Under a truck gearbox's dry clutch space is an inspection opening, 118 x 96 mm with 28 mm corners, in the middle of a flat pad of 168 x 128 mm with 34 mm corners. This part covers the opening against stones; it needn't be watertight, carries no pressure and mustn't overhang the pad. The pad slopes down to one long side and the housing has no other drain, so the cover must let out water and leaked oil. Two M8 threads lie on the pad's long centre line, 72 mm to each side of its middle, and a mechanic undoes them at each clutch inspection; 1,500 covers are needed a year, for use in road spray and salt.

With no pressure and no seal to press, a flat sheet is enough: 2 mm mild steel S235, laser cut, so that it needs no tool of its own, and painted against salt.

The outline follows the pad 1 mm inside its edge, at 166 x 126 mm with 33 mm corners. It overlaps the opening by 24 mm at the ends, where the screws are, and by 15 mm along the long sides.

The two screw holes are 9 mm, which gives the M8 screws 1 mm of play. Each leaves 6.5 mm of sheet to the outer edge, and its rim lies 8.5 mm outside the opening, so the screw heads clamp against solid pad.

Three 6 mm holes along each long side, 20 mm apart and 43 mm from the long centre line, drain the clutch space. Their rims come within 2 mm of the opening's edge, so water and oil run out whichever way round the cover is fitted, and no stone over 6 mm gets in. A plain sheet would hold the water and oil back, and a single slot of 58 x 15 mm over the opening would let stones of nearly 15 mm through to the clutch.

CAD program (CadQuery, mm):

```python
"""Hand hole cover."""

import cadquery as cq

CLEAR = {6: 6.6, 8: 9, 10: 11, 12: 14, 16: 18}
HAND_PAD = (168, 128, 34)
HAND_SCREWS = [(-72, 0), (72, 0)]
DRAIN_D = 6  # keeps out larger stones
DRAINS = [(x, y) for x in (-20, 0, 20) for y in (-43, 43)]  # along both long sides, so that the cover fits either way round

inset = 1
thickness = 2

result = (
    cq.Workplane("XY")
    .rect(HAND_PAD[0] - 2 * inset, HAND_PAD[1] - 2 * inset)
    .extrude(thickness)
    .edges("|Z")
    .fillet(HAND_PAD[2] - inset)
    .faces(">Z")
    .workplane(origin=(0, 0, 0))
    .pushPoints(HAND_SCREWS)
    .hole(CLEAR[8])
    .faces(">Z")
    .workplane(origin=(0, 0, 0))
    .pushPoints(DRAINS)
    .hole(DRAIN_D)
)
```
